Two M6 screws bolt the robot's main lid shut from the front. Each comes through a 6.6 hole in the hull's 3 mm aluminium front wall, and its tip passes through a slotted ear that hangs from the lid. Design what holds the screw inside the wall.

Datum is the wall's inner face. The ear is 3 thick and begins 25 behind it. The screw is a stainless ISO 4762 cap screw M6 x 35, with 24 of thread and up to 11 of plain shank under its head, and reaches 31 behind the datum. Hose pull and the lid's seal lift the ear; allow 200 N upward on each screw at the ear's middle, 26.5 behind the wall. The screws come out whenever the lid is opened; a bonded washer under each head seals the bore, and the hull must stay watertight round it. 600 a year.

The trouble here is the lever. If the screw were held only at the wall, 200 N at 26.5 mm would bend its 4.8 mm core with 5,300 N mm, about 500 MPa, and a stainless screw would stay bent. So the boss carries the thread nearly to the ear. At 22 long it ends 3 short of it, and the free lever falls to 4.5 mm: 900 / 10.7 = 84 MPa.

I turn it from 6061 bar to 14 in diameter, with an M6 thread right through. The 4 mm wall round the thread leaves metal for a weld to the front wall, which also seals the joint. Both outer edges have a 0.5 chamfer. The long thread spreads the wear of repeated opening. It is coated with the hull, thread masked.

As drawn, the boss does not let the screw home. Behind the 1 mm washer and the 3 mm wall, up to 7 of plain shank would have to enter the thread; it jams there, the tip stops at about 24, 1 short of the ear, and the washer does not seal. Before it is made, the bore must be opened to 6.6 over the first 8 from the wall, which leaves 14 of thread at the ear's end and the free lever as it is.

The model, in CadQuery:

```python
"""Lock boss."""

import cadquery as cq

LEAD_IN = 0.5
LOCK_BOSS_L = 22

bore = 6
d = 14
length = LOCK_BOSS_L
edge = LEAD_IN

result = (
    cq.Workplane("XY")
    .circle(d / 2)
    .extrude(length)
    .faces("<Z or >Z")
    .edges()
    .chamfer(edge)
    .faces(">Z")
    .workplane(origin=(0, 0, length))
    .hole(bore)
)
```
